In a drone's arm hinge this part is the still half of a detent that snaps the arm into both ends of a 117° travel. Heights count from the face of a plastic ear, 4.2 mm thick, and angles from mid-travel. A partner cam, 7.6 mm across, turns with the arm. It has two teeth across one diameter, 0.8 mm high, 0.7 mm wide at the tip, with 50° flanks. Its body works from 2.1 mm height upward and must still push the arm onto its stops at both ends. The arm's underside sweeps 0.1 mm above the ear, and its 7.7 mm bore turns round this part.

A 3 mm pin passes through, and its tail, riveted to 4.3 mm, pulls with 60 to 70 N. Up to 0.4 N·m must go into the ear, whose face has a groove 5.0 to 8.3 mm from the axis, 78.5° to each side. One shape serves left and right hinges, for 2,000 foldings. We need 80,000 a year.

Small ramps under 60 to 70 N wear, so the cam is steel. All its shapes lie along one axis, which suits pressing and sintering at 80,000 a year.

The arm stops 58.5° either side of the middle. I put the valleys at 64°, so the teeth are still 5.5° up their ramps there and keep pushing. Between the valleys stand two lands, which the teeth cross.

The plastic ear cannot hold 0.4 N·m on a round plug. The foot, 2.5 mm thick and sunk into the ear, therefore has two lobes. At 6.3 mm radius each takes 32 N. They stand at 125° to either side, clear of the ear's groove. Both have an M1.6 thread, tapped after sintering. One screw is used, in whichever lobe suits the hand of the hinge. The 3.1 mm bore is countersunk below for the pin's riveted tail.

The part in build123d (millimetres):

```python
"""Fixed cam. Here z = 0 is the top of the lands, 2.1 mm above the ear's face; x points to mid-travel."""

import functools
import math
from build123d import *

SMALL = 1.6
ARM_FOLD = 117
HINGE_PIN_D = 3
HINGE_PIN_RIVET = 4.3
CAM_D = 7.6
CAM_LOBE_D, CAM_LOBE_REACH, CAM_LOBE_ANGLE = 4.2, 6.3, 125  # the fixed cam's foot: two lobes carry its torque into the hull, and one is screwed down
CAM_RISE, CAM_TIP, CAM_RAMP = 0.8, 0.7, 50
CAM_POCKET = 2.5
FIXED_CAM_H = 4.6
CAM_LEAD = 5.5  # the teeth are still this far up their ramps when the arm meets its stop
SIDE = Plane.YZ
CUT = Mode.SUBTRACT


def tan(degrees):
    return math.tan(math.radians(degrees))


def polar(radius, degrees, x=0.0, y=0.0):
    return x + radius * math.cos(math.radians(degrees)), y + radius * math.sin(math.radians(degrees))


def flipped(outline, side=-1):
    return [(side * u, *rest) for u, *rest in outline]


def both(half):
    return [*half, *flipped(half)[::-1]]


def rect(width, height, radius=0.0, u=0.0, v=0.0):
    return [(u + a * width / 2, v + b * height / 2, radius) for a, b in ((1, -1), (1, 1), (-1, 1), (-1, -1))]


def sketch(outline, z=0.0, inset=0.0, at=Plane.XY):
    """The outline as a face at height z over a plane, moved inward by inset, with its corners rounded."""
    corners = [(Vector(c[0], c[1], z), c[2] if len(c) > 2 else 0) for c in outline]
    if sum(a.cross(b).Z for (a, _), (b, _) in zip(corners, corners[1:] + corners[:1])) < 0:
        corners.reverse()
    turns = []
    for k, (point, radius) in enumerate(corners):
        come, go = (point - corners[k - 1][0]).normalized(), (corners[(k + 1) % len(corners)][0] - point).normalized()
        point += Vector(-come.Y - go.Y, come.X + go.X) * (inset / (1 + come.dot(go)))
        turn = math.atan2(come.cross(go).Z, come.dot(go))
        if radius:
            radius = max(radius - inset * math.copysign(1, turn), 0.3)
            reach, bulge = radius * abs(math.tan(turn / 2)), radius / math.cos(turn / 2) - radius
            turns.append([point - come * reach, point + (go - come).normalized() * bulge, point + go * reach])
        else:
            turns.append([point])
    edges = []
    for this, following in zip(turns, turns[1:] + turns[:1]):
        edges += [Edge.make_three_point_arc(*this)] if len(this) > 1 else []
        edges += [Edge.make_line(this[-1], following[0])] if (this[-1] - following[0]).length > 1e-6 else []
    return at * Face(Wire(edges))


def tower(levels, inset=0.0, at=Plane.XY, mode=Mode.ADD):
    """Straight faces between outlines: levels of (z, outline) or (z, outline, its own inset)."""
    return loft([sketch(outline, z, inset + sum(more), at) for z, outline, *more in levels], ruled=True, mode=mode)


def pad(outline, z0, z1, draft=0.0, inset=0.0, at=Plane.XY, mode=Mode.ADD):
    """The outline raised from z0 to z1; it narrows by the draft on its way."""
    if draft:
        return tower([(z0, outline), (z1, outline, abs(z1 - z0) * tan(draft))], inset, at, mode)
    return extrude(sketch(outline, z0, inset, at), z1 - z0, dir=at.z_dir, mode=mode)


def bosses(spots, diameter, z0, z1, draft=0.0, at=Plane.XY, mode=Mode.ADD):
    """Round pads of that diameter at z0; they narrow by the draft on their way to z1."""
    way, length = (0, 0, math.copysign(1, z1 - z0)), abs(z1 - z0)
    cone = lambda place: Solid.make_cone(diameter / 2, diameter / 2 - length * tan(draft), length, place)
    pin = lambda place: Solid.make_cylinder(diameter / 2, length, place)
    add([at * (cone if draft else pin)(Plane((u, v, z0), z_dir=way)) for u, v in spots], mode=mode)


holes = functools.partial(bosses, mode=CUT)
pocket = functools.partial(pad, mode=CUT)
CENTRE = [(0, 0)]


def cam_ridge(angle, mode):
    """Two teeth across a diameter, hanging from z = 0."""
    pad(both([(CAM_TIP / 2, -CAM_RISE), (CAM_TIP / 2 + CAM_RISE / tan(CAM_RAMP), 0)]), -CAM_D, CAM_D, at=SIDE.rotated((0, 0, angle)), mode=mode)


CAM_LOBES = [polar(CAM_LOBE_REACH, way * CAM_LOBE_ANGLE) for way in (1, -1)]


def cam_foot(z0, z1, grow=0.0, draft=0.0, at=Plane.XY, mode=Mode.ADD):
    bosses(CENTRE, CAM_D + 2 * grow, z0, z1, draft, at, mode)
    for way in (1, -1):
        lobe = rect(CAM_LOBE_REACH + CAM_LOBE_D, CAM_LOBE_D, CAM_LOBE_D / 2 - 0.1, CAM_LOBE_REACH / 2)
        pad(lobe, z0, z1, draft, -grow, Plane(at.location * Rot(0, 0, way * CAM_LOBE_ANGLE)), mode)


def fixed_cam_blank():
    """Two lands along x, which the teeth cross between the open and the folded arm."""
    rest = ARM_FOLD / 2 + CAM_LEAD
    with BuildPart() as cam:
        bosses(CENTRE, CAM_D, 0, -FIXED_CAM_H)
        for way in (1, -1):
            cam_ridge(way * rest, CUT)
            pocket([(0, 0), polar(CAM_D, way * rest), polar(CAM_D, way * (180 - rest))], -CAM_RISE, 0)
        cam_foot(-FIXED_CAM_H, CAM_POCKET - FIXED_CAM_H)
        holes(CENTRE, HINGE_PIN_D + 0.1, -FIXED_CAM_H, 1)
        holes(CENTRE, HINGE_PIN_RIVET, -FIXED_CAM_H, 1 - FIXED_CAM_H, 45)
    return cam.part


with BuildPart() as cam:
    add(fixed_cam_blank())
    holes(CAM_LOBES, SMALL, -FIXED_CAM_H, 0)

result = cam.part
```
